Four of these hold the lower plate of a robot's gripper parallel to its upper plate, with the gripping actuator between them. The plates' facing sides are 152 mm apart; both are 12 mm thick and have 6.6 mm holes at the corners of a rectangle 88 × 72 mm. The lower plate weighs about 0.4 kg with its sensor and guard and is moved at up to 1 g on top of its weight, so roughly 8 N act on the set; every gram also comes off the robot's payload, and 4,000 are needed a year.

The load is tiny, so weight and easy making decide. A plain length of 12 mm round bar in 6061 does the job: sawn to 152 mm, tapped M6 at both ends, tumbled and anodised. There is no turning, and either end can go up.

The diameter follows from the thread. It leaves 3 mm of metal round M6, and a shoulder wide enough to stand square on the plate beside its 6.6 mm hole. The threads are 12 mm deep; an M6×20 screw through the 12 mm plate uses 8 of them.

Stiffness is ample. With both ends clamped, four posts give about 960 N/mm sideways, so 8 N shifts the lower plate by about 0.01 mm.

The part in FreeCAD (millimetres):

```python
"""Gripper post."""

import math
import FreeCAD as App
import Part
from FreeCAD import Vector

PITCH = {6: 1}
TIP = math.tan(math.radians(20))


def tapped(way, d, top, depth):
    """What a blind tapped hole takes away; way points out of the hole."""
    pitch = PITCH[d]
    drill, deep = d - pitch, depth + 2 * pitch
    into = way * -1
    start = Vector(0, 0, top)
    thread = Part.makeCylinder(d / 2, depth, start, into)
    bore = Part.makeCylinder(drill / 2, deep, start, into)
    tip = Part.makeCone(drill / 2, 0, TIP * drill, start + into * deep, into)
    return thread.fuse(bore).fuse(tip)


GRIPPER_POST_L = 152
GRIPPER_POST_D = 12

post = Part.makeCylinder(GRIPPER_POST_D / 2, GRIPPER_POST_L)
post = post.cut(tapped(Vector(0, 0, -1), 6, 0, 12))
post = post.cut(tapped(Vector(0, 0, 1), 6, GRIPPER_POST_L, 12))

result = post.removeSplitter()
Part.show(result)
```
